A serving robot's arm is a steel tube hidden in a two-part shell. This is the outer half on the left.

Datum: the shoulder's centre; x along the forearm, y outward, z up (mm).

- Tube: 20 across, from the shoulder to (81, 0, -249), then level to x = 340, bent at a radius of 40.
- The other half meets this one at y = 0. Ribs 8 wide and 5 deep lie behind the seam, half in each shell, and are glued to both.
- Cross ribs, to be glued in: 65.6 deep x 58.4 wide, 120 below the shoulder, square to the upper arm; 34.8 x 50 at x = 200 on the forearm.
- A cap covers the shoulder; inside it is 41.2 in radius and 38.2 in half width.
- At x = 262 and 322, y = 17, posts 7.1 across enter the hand from above, and screws with 8.5 heads from below.
- The tube carries all tray loads.
- It should look like an arm with a hand, and be smooth.
- 200 a year.

Since the tube does the carrying, this is only a skin, and a large one for its volume. I form it from 4 mm ABS sheet, which thins to about 2.5 mm.

The arm is widest on the plane y = 0, so the half has no undercut and lifts off its tool. That tool is a raised one: the inside, where the ribs are glued, comes out exact, and paint covers the outside.

The top is a dome 41 mm in radius and 38 mm in half width, drawn 0.2 mm inside the cap. From there the arm slims along the tube, then spreads to 39 mm of half width at x = 320. That reads as a hand and gives room for the posts. It closes at x = 375, beyond the tube's end.

The cap goes over the outside, which the tool doesn't set: a wall over 2.7 mm keeps it off, and the 4 mm sheet can stay thicker than that where it stretches little. So I have the dome sanded under the cap to 2.5 mm of wall, once the two halves are joined and before they are painted. That takes off up to 1.5 mm, and the cap itself is the gauge: it must seat. Glue fills the gap where the wall is thinner. Under the cap the dome stays unpainted, so that the glue holds on bare ABS.

Two upright holes of 9.5 mm, drilled through both the upper and the lower wall, let in the posts from above and the 8.5 mm screw heads from below.

CAD program (CadQuery, mm):

```python
"""Left outer arm."""

import math
import cadquery as cq

FAR = 2000
WALL = 2.5  # the mean wall of torso, head and arms; their inside is the tooled face, and the seams are sanded flush before painting
BOND = 0.15  # glue line between shells
SHOULDER_Z = 1204
SHOULDER_R, SHOULDER_HALF = 41, 38  # the dome is sanded to this under the cap
ARM_LEAN = 18  # the upper arm swings forward
FOREARM_Z = 955
ARM = [(-rise * math.sin(math.radians(ARM_LEAN)), rise * math.cos(math.radians(ARM_LEAN)), ARM_LEAN, SHOULDER_R * girth, SHOULDER_HALF * girth, 2)
       for rise, girth in ((SHOULDER_R * math.sin(math.radians(a)), math.cos(math.radians(a))) for a in (83, 66, 45, 22, 0))]
ARM += [(13, -41, ARM_LEAN, 40, 36, 2), (39, -119, ARM_LEAN, 36, 32, 2), (63, -192, ARM_LEAN, 33, 30, 2), (75, -223, 35, 34, 30, 2), (97, -242, 68, 31, 30, 2), (135, -247, 88, 26, 29, 2),
        (205, -249, 90, 20, 28, 2.2), (265, -250, 90, 21, 35, 2.4), (320, -249, 90, 21, 39, 2.4), (355, -247, 90, 17, 32, 2.4), (370, -246, 90, 10, 19, 2.2), (375, -246, 90, 4, 6, 2)]


def smooth(rows, run):
    """The natural cubic spline through rows, as a function of the distance along them."""
    steps = [b - a for a, b in zip(run, run[1:])]
    rates = [[(v - u) / h for u, v in zip(a, b)] for a, b, h in zip(rows, rows[1:], steps)]
    slopes = [rates[0], *rates]
    for _ in range(25):
        inner = [[(g * (3 * p - a) + h * (3 * q - b)) / (2 * (g + h)) for p, q, a, b in zip(rates[k], rates[k + 1], slopes[k], slopes[k + 2])] for k, (h, g) in enumerate(zip(steps, steps[1:]))]
        slopes = [[(3 * r - s) / 2 for r, s in zip(rates[0], slopes[1])], *inner, [(3 * r - s) / 2 for r, s in zip(rates[-1], slopes[-2])]]

    def row(s):
        k = min(max(sum(r <= s for r in run) - 1, 0), len(steps) - 1)
        h, t = steps[k], (s - run[k]) / steps[k]
        return [(1 + 2 * t) * (1 - t) ** 2 * a + t * (1 - t) ** 2 * h * p + t * t * (3 - 2 * t) * b + t * t * (t - 1) * h * q for a, b, p, q in zip(rows[k], rows[k + 1], slopes[k], slopes[k + 1])]

    return row


def oval(turn, fullness):
    """A point of the unit superellipse; fullness 2 is a circle."""
    c, s = math.cos(math.radians(turn)), math.sin(math.radians(turn))
    r = (abs(c) ** fullness + abs(s) ** fullness) ** (-1 / fullness)
    return c * r, s * r


def limb(turn, x, z, lean, deep, wide, fullness):
    """A point of a section across the arm."""
    u, v = oval(-turn, fullness)
    return cq.Vector(x + u * deep * math.cos(math.radians(lean)), v * wide, z + u * deep * math.sin(math.radians(lean)))


class Form:
    """A smooth surface through rows of sizes, and the solids that lie a given depth above or below it."""

    def __init__(self, section, rows, along):
        self.section = section
        self.run = [0]
        for a, b in zip(rows, rows[1:]):
            self.run.append(self.run[-1] + math.dist([a[i] for i in along], [b[i] for i in along]))
        self.row = smooth(rows, self.run)

    def frame(self, s, turn, lift=0):
        """The point lifted off the surface, and the outward normal."""
        at = lambda s, turn: self.section(turn, *self.row(s))
        normal = (at(s, turn + 0.5) - at(s, turn - 0.5)).cross(at(s + 0.5, turn) - at(s - 0.5, turn)).normalized()
        return at(s, turn) + normal * lift, normal

    def levels(self):
        return [a + (b - a) * k / 3 for a, b in zip(self.run, self.run[1:]) for k in range(3)] + self.run[-1:]

    def curve(self, s, lift, turns, flat):
        points = [self.frame(s, turn, lift)[0] for turn in turns]
        if flat:  # the loft's ends are plane
            middle = sum((self.frame(s, turn, lift)[0] for turn in (0, 90, 180, 270)), cq.Vector()) * 0.25
            axis = (self.section(0, *self.row(s)) - self.section(180, *self.row(s))).cross(cq.Vector(0, 1, 0)).normalized()
            points = [p - axis * (p - middle).dot(axis) for p in points]
        return cq.Edge.makeSpline(points, periodic=True, parameters=list(range(len(points) + 1)))

    def solid(self, lift=0):
        """The whole body, lofted from the first row to the last."""
        levels, turns = self.levels(), [7.5 * k + 142.5 for k in range(48)]
        return cq.Solid.makeLoft([cq.Wire.assembleEdges([self.curve(s, lift, turns, s in (levels[0], levels[-1]))]) for s in levels])


arm = Form(limb, ARM, (0, 1, 3)).solid

FOREARM = FOREARM_Z - SHOULDER_Z
HAND_POSTS, HAND_POST_Y, HAND_HOLE = (262, 322), 17, 9.5

# each arm is formed in two halves
outer_side = cq.Workplane("XY").box(2 * FAR, FAR, 2 * FAR, centered=(True, False, True)).translate((0, BOND / 2, 0))
arm_shell = cq.Workplane(obj=arm()).intersect(outer_side).cut(arm(-WALL))

post_holes = (
    cq.Workplane("XY", origin=(0, HAND_POST_Y, FOREARM))
    .pushPoints([(x, 0) for x in HAND_POSTS])
    .circle(HAND_HOLE / 2)
    .extrude(30, both=True)
)

result = arm_shell.cut(post_holes)
```
